- Outer panel on a warehouse robot's right side, above the slot through which its scanners look. It carries an emergency stop button.
- It fits between a top plate and a thin plate below, whose facing surfaces are 85.75 mm apart. The top plate is screwed to the frame. The thin plate hangs from this panel and the corner panels alone, 4 mm clear of the frame, and is left out for 96 mm each side of mid-length, at the wheel.
- Both plates have 4.5 mm holes for M4 screws, 12 mm inside the panel's outer face, at 140 and 320 mm each side of mid-length. Screws enter from above and below, and nobody can reach behind the panel.
- Corner panels begin 385 mm from mid-length, with half of a 2 mm seam on each side of that line.
- The button takes a 22.3 mm hole, 175 mm ahead of mid-length and halfway up.
- It must withstand a firm slap on the button and knocks from carts.
- 300 a year, visible all its life.

At this number a press tool isn't worth having, so the panel is laser-cut from 1.9 mm DC01 and bent. It is 768 mm long, which leaves the seams, and fills the full 85.75 mm between the plates.

Its upper and lower edges are folded inward as 19 mm flanges. They stiffen the long face against knocks and lie flat on the two plates. The top plate passes a push on the button into the body; the thin one only ties the panel's lower edge to the corner panels.

The flanges also hold the fixings. Since nobody can reach behind, each has four 5.4 mm holes for M4 clinch nuts, on the 12 mm line. A nut's body then stays 3 mm from the flange's edge and clear of the bend. The holes' centres are 7 mm from that edge: an M4 clinch nut needs about 6.9 mm, or the edge bulges and the nut holds less. A flange 18 mm deep would leave only 6 mm.

The ends are plain, so the seams stay straight. The button's hole is cut with the outline. Powder coat follows, with the nuts masked.

CAD program (CadQuery, mm):

```python
"""Upper right cover."""

import cadquery as cq

LIGHT_T = 1.21
COVER_T = 1.9
PLATE_T = 3.04
NUT_HOLE = {4: 5.4, 5: 6.4, 6: 8.7}
SLOT_HIGH = 180
BASE_TOP = 270
SEAM = 2
SEAM_Y = 385
TOP_Z = BASE_TOP - PLATE_T
UPPER_H = TOP_Z - SLOT_HIGH - LIGHT_T
LIP, LIP_SCREW = 19, 12  # the covers' flanges and their screws, from the outer face; an M4 clinch nut needs 6.9 from its centre to the edge
SIDE_SCREWS = (-320, -140, 140, 320)
SIDE_STOP_Y = -175
STOP_HOLE = 22.3  # IEC 60947-5-1 panel hole


def cover(length, height):
    """A band of sheet along x, about z = 0, with a flange at top and bottom, bent at a radius of one thickness."""
    t = COVER_T
    inside = (
        cq.Workplane("XY", origin=(0, t, 0))
        .box(length, LIP, height - 2 * t, centered=(True, False, True))
        .edges("|X and <Y")
        .fillet(t)
    )
    return (
        cq.Workplane("XY")
        .box(length, LIP, height, centered=(True, False, True))
        .edges("|X and <Y")
        .fillet(2 * t)
        .cut(inside)
    )


length = 2 * SEAM_Y - SEAM
height = UPPER_H
screws = SIDE_SCREWS
openings = [(SIDE_STOP_Y, 0, STOP_HOLE)]

part = cover(length, height)
part = part.cut(
    cq.Workplane("XY")
    .pushPoints([(x, LIP_SCREW) for x in screws])
    .circle(NUT_HOLE[4] / 2)
    .extrude(height, both=True)
)
for x, z, d in openings:
    part = part.cut(cq.Workplane("XZ").center(x, z).circle(d / 2).extrude(15, both=True))

result = part
```
